- Closes a toy gear motor whose gears must stay visible.
- Datum: output axis at the rear face; y toward the motor, z to the front.
- Case: rim at z = 24, 24.6 wide, y = -17 to 61.5, walls 1.5. Each side wall has openings at y = -10.5, 19.5 and 49.5, 4.4 wide, z = 17.8 to 19.95.
- Output hub: 9.8 diameter at its gear, narrows by 0.75° a side toward the front and leaves there; its gear's face is at z = 19.7. Up to 18 N radial.
- Gear pin: 2 diameter at y = 11.4, ends at z = 25.6; gear face at z = 19.9.
- Motor: axis along y at z = 9.2. Flat at z = 16.75, y = 25 to 45; front boss 6.1 diameter, y = 23.4 to 25. Neither may lift.
- Kit pegs, 7.28 across with 7.7 collars, plug in at y = 20 and 40; joint plane z = 30. They keep their full width to z = 21.6 and end at z = 21.2.
- Grommet for a 5 hole in a 1.5 panel, y = 54.
- 20,000 a year.

One clear piece has to close the case, carry two axes and hold the motor down. Polycarbonate is clear and tough enough for snaps, so I mould the lid in it with 1.5 walls.

Six snaps reach into the case's openings. Each bends about 0.45 over 6.7 mm at a root 1.3 thick: 1.5 x 1.3 x 0.45 / 6.7² = 2% strain. The roof is notched over each snap, so the tool reaches through to form the barb and needs no slide. Lips at both ends locate the lid.

The hub runs in a sleeve about 8 long with 0.2 play: 18 N / (8 x 9.8) = 0.23 MPa. A small boss takes the gear pin's end.

The two peg sockets do a second job. The floor of the upper one ends at z = 16.75, on the motor's flat. Under the lower one a tongue, 3 wide and 1.3 thick, reaches down to the front boss. Without it the pinion end of the motor could rise out of mesh.

The sockets' bores are sized at the pegs' tips. A bore of 7.3 at z = 27.95 would narrow by its draft to 7.13 at z = 21.6, where a peg is still 7.28 across, so it would jam by 0.15 and might crack the socket. I make the bores 7.3 at z = 21.2, and they widen to 7.48 at the mouth's floor, z = 28.1, so the cores pull out to the front. They have no lead-in cone there: a peg enters with room to spare, and its collar needs the ledge, (7.7 - 7.48) / 2 = 0.11 wide, to seat on.

The model, in CadQuery:

```python
"""Gearbox lid."""

from math import radians, tan
import cadquery as cq

PITCH = 10
PLAY = 0.2  # between neighbouring pieces
DRAFT = 0.75
BORE = 7.3  # at a peg's tip; it widens by its draft toward the mouth
PEG_END = 21.2  # z of a peg's tip in its socket
MOUTH = 7.85  # leaves the thinnest wall that fills
MOUTH_RIM, MOUTH_FLOOR = 8.4, 7.75
MOUTH_DEPTH = 1.8
LEAD_IN = 0.3
CASE_W, CASE_LOW, CASE_HIGH, CASE_R = 24.6, -17, 61.5, 2
CASE_WALL = 1.5
CASE_BACK = PLAY / 2
CASE_FLOOR = CASE_BACK + CASE_WALL
CASE_RIM, LID_FACE, BOSS_FACE = 24, 28, 3 * PITCH - PLAY / 2
LID_INSIDE = LID_FACE - CASE_WALL
MOUNTS = (2 * PITCH, 4 * PITCH)  # peg sockets, along y
SNAPS = (-10.5, 19.5, 49.5)
SNAP_W, SNAP_T, SNAP_X, SNAP_CATCH, SNAP_TIP, SNAP_BARB = 4, 1.1, 10.6, 19.8, 18, 0.6
SNAP_NOTCH = 6
LIP_W, LIP_H = 12, 1.5
GEAR_MODULE = 0.5
STAGES = ((9, 37), (11, 35), (10, 36))  # pinion and wheel: crown to second, second to third, third to output
GEAR_CLOSING = 0.1  # under load the gears part by the play in their bores
GEAR_CENTRES = GEAR_MODULE * sum(STAGES[0]) / 2 - GEAR_CLOSING
GEAR_PIN_D = 2
GEAR_PIN_L = 24
GEAR_PIN_BOSS, GEAR_PIN_PLAY = 4.4, 0.05
END_PLAY = 0.2
HUB_D = 9.8
SLEEVE_D = 12.4
OUTPUT_Z = 15.7
OUTPUT_FACE = 4
OUTPUT_FRONT = OUTPUT_Z + OUTPUT_FACE
MOTOR_Y, MOTOR_Z = 25, 9.2  # middle of the can's front
MOTOR_END_PLAY = 0.3
RIB = 1.2
KEEPER_W = 3  # width of the tongue over the motor's front boss
GROMMET_Y = 54
DC_MOTOR_FLATS = 15.1
DC_MOTOR_BOSS = 6.1
DC_MOTOR_BOSS_H = 1.6
SOCKET_FLOORS = (BOSS_FACE - PITCH - RIB, MOTOR_Z + DC_MOTOR_FLATS / 2)
GROMMET_HOLE = 5
LEAN = tan(radians(DRAFT))


def turned(*profile):
    """A solid of revolution about Z through points (radius, z), closed along the axis."""
    points = [(0, profile[0][1]), *profile, (0, profile[-1][1])]
    return cq.Workplane("XZ").polyline(points).close().revolve(360, (0, 0, 0), (0, 1, 0))


def block(x0, x1, y0, y1, z0, z1, r=0):
    """A rectangle at z0 that narrows by its draft toward z1."""
    outline = cq.Sketch().rect(abs(x1 - x0), abs(y1 - y0))
    if r:
        outline = outline.vertices().fillet(r)
    plane = cq.Plane(origin=((x0 + x1) / 2, (y0 + y1) / 2, z0), xDir=(1, 0, 0), normal=(0, 0, z1 - z0))
    return cq.Workplane(plane).placeSketch(outline).extrude(abs(z1 - z0), taper=DRAFT)


def boss(d, z0, z1):
    """A round of diameter d at z0 that narrows by its draft toward z1."""
    return turned((d / 2, z0), (d / 2 - abs(z1 - z0) * LEAN, z1))


def mouth(face, way):
    """Profile of a socket's mouth from its face inward: a bevelled rim, and the wall down to the floor that seats a peg's collar."""
    profile = [(MOUTH_RIM / 2, 0), (MOUTH / 2, LEAD_IN), (MOUTH_FLOOR / 2, MOUTH_DEPTH)]
    return [(r, face + way * z) for r, z in profile]


def lead_in(d, face, way):
    return turned((d / 2 + LEAD_IN, face), (d / 2 - LEAD_IN, face + way * 2 * LEAD_IN))


def case_block(inset, z):
    """The gearbox's outline, inset, from the rim to z."""
    return block(inset - CASE_W / 2, CASE_W / 2 - inset, CASE_LOW + inset, CASE_HIGH - inset, CASE_RIM, z, r=max(CASE_R - inset, 0.5))


lid = case_block(0, LID_FACE).cut(case_block(CASE_WALL, LID_INSIDE))

for side in (-1, 1):
    for y in SNAPS:
        lid = lid.cut(block(side * SNAP_X, side * CASE_W, y - SNAP_NOTCH / 2, y + SNAP_NOTCH / 2, LID_FACE, CASE_RIM))

root = SNAP_X + (LID_FACE - LID_INSIDE) * LEAN
outline = [
    (SNAP_X - SNAP_T - PLAY, LID_INSIDE),
    (root, LID_INSIDE),
    (SNAP_X + (LID_FACE - SNAP_CATCH) * LEAN, SNAP_CATCH),
    (SNAP_X + SNAP_BARB, SNAP_CATCH),
    (SNAP_X + SNAP_BARB - PLAY / 4, SNAP_CATCH - 0.4),
    (SNAP_X - PLAY, SNAP_TIP),
    (SNAP_X - SNAP_T, SNAP_TIP),
]
for side in (-1, 1):
    for y in SNAPS:
        snap = (
            cq.Workplane("XZ", origin=(0, y, 0))
            .polyline([(side * x, z) for x, z in outline])
            .close()
            .extrude(SNAP_W, both=True)
            .intersect(block(-CASE_W, CASE_W, y - SNAP_W / 2, y + SNAP_W / 2, LID_INSIDE, SNAP_TIP))
        )
        lid = lid.union(snap)

for end, way in ((CASE_LOW, 1), (CASE_HIGH, -1)):  # lips that locate it in the case
    lid = lid.union(block(-LIP_W / 2, LIP_W / 2, end + way * (CASE_WALL + PLAY / 2), end + way * (CASE_WALL + RIB), CASE_RIM, CASE_RIM - LIP_H))
    lid = lid.union(block(-LIP_W / 2, LIP_W / 2, end + way * CASE_WALL / 2, end + way * (CASE_WALL + RIB + PLAY / 4), LID_INSIDE, CASE_RIM))

lid = (
    lid.union(boss(SLEEVE_D + PLAY, LID_INSIDE, OUTPUT_FRONT + END_PLAY))
    .cut(boss(HUB_D + PLAY, OUTPUT_FRONT + END_PLAY, LID_FACE))
    .cut(lead_in(HUB_D + PLAY, OUTPUT_FRONT + END_PLAY, 1))
)

start, end = OUTPUT_FRONT + 2 * END_PLAY, CASE_FLOOR + GEAR_PIN_L + END_PLAY
wide = GEAR_PIN_D + GEAR_PIN_PLAY / 2 + 2 * (end - start) * LEAN
gear_pin = (0, GEAR_CENTRES, 0)
lid = (
    lid.union(boss(GEAR_PIN_BOSS, LID_INSIDE, start).translate(gear_pin))
    .cut(boss(wide, start, end).translate(gear_pin))
    .cut(lead_in(wide, start, 1).translate(gear_pin))
)

for y, floor in zip(MOUNTS, SOCKET_FLOORS):  # the upper socket's floor holds the motor down
    lid = (
        lid.union(boss(PITCH + PLAY, LID_FACE, BOSS_FACE).translate((0, y, 0)))
        .union(boss(PITCH + PLAY, LID_INSIDE, floor).translate((0, y, 0)))
        .cut(turned(*mouth(BOSS_FACE, -1)).translate((0, y, 0)))
        .cut(boss(BORE + 2 * (BOSS_FACE - PEG_END) * LEAN, BOSS_FACE, floor + RIB).translate((0, y, 0)))
    )

# a tongue under the lower socket bears on the motor's front boss, and keeps its pinion in the crown gear
lid = lid.union(block(-KEEPER_W / 2, KEEPER_W / 2, MOTOR_Y - DC_MOTOR_BOSS_H, MOTOR_Y - MOTOR_END_PLAY, SOCKET_FLOORS[0], MOTOR_Z + DC_MOTOR_BOSS / 2))

lid = lid.cut(cq.Workplane("XY", origin=(0, GROMMET_Y, LID_INSIDE)).circle(GROMMET_HOLE / 2).extrude(CASE_WALL))

result = lid
```
